Design the roller that turns a 15 mm wide toothed belt through a right angle on a router's moving carriage. The smooth back of the belt runs on it, and its fixed M5 axle stands 11 mm from that back. Two ball bearings, 5 x 16 x 5 mm, sit on the axle with a 1 mm shim between them, centred on the belt. A flat plate lies 11.5 mm above the belt's middle, and a spacer 10 mm across fills the axle between the plate and the upper bearing. Each strand may pull with 200 N, so the roller takes about 280 N. The belt moves at 100 mm/s in wood dust, and its drive pulley has flanges. Make 24 a year.

The axle's distance sets the diameter at 22 mm. I turn the roller from acetal bar, which runs quietly against the belt and needs no coating.

It is 18 mm wide, so the belt has 1.5 mm to spare on each side, and 2.5 mm remains to the plate above. It needs no flanges, because the pulley guides the belt.

Each face has a bearing seat of 15.92 mm. The 0.08 mm of interference stretches the acetal by 0.5%, or about 14 MPa at 2,800 MPa stiffness. A 1 mm rib between the seats matches the shim, so both bearings stop at the right distance. They lie 3.5 mm below the faces, directly under the belt, and the 10 mm spacer enters the seat freely.

The wall over the bearings is 3 mm. Small bevels lead the bearings in and spare the belt's edge.

The model, in OpenSCAD:

```openscad
// Idler.

$fn = 96;

WHEEL_SEAT = 15.92;
WHEEL_RIB_D = 14;
SHIM = 1;
IDLER_D = 22;
IDLER_W = 18;

// A solid of revolution about z, from (radius, z) corners.
module turned(profile) {
    rotate_extrude()
        polygon(profile);
}

LEAD_IN = 0.3;
IDLER_RIM = [
    [IDLER_D / 2 - LEAD_IN, IDLER_W / 2],
    [IDLER_D / 2, IDLER_W / 2 - LEAD_IN]
];

face = IDLER_W / 2;
seat = WHEEL_SEAT / 2;
half = concat(
    [
        [WHEEL_RIB_D / 2, SHIM / 2],
        [seat, SHIM / 2],
        [seat, face - LEAD_IN],
        [seat + LEAD_IN, face]
    ],
    IDLER_RIM
);

turned(concat(half, [for (i = [len(half) - 1 : -1 : 0]) [half[i][0], -half[i][1]]]));
```
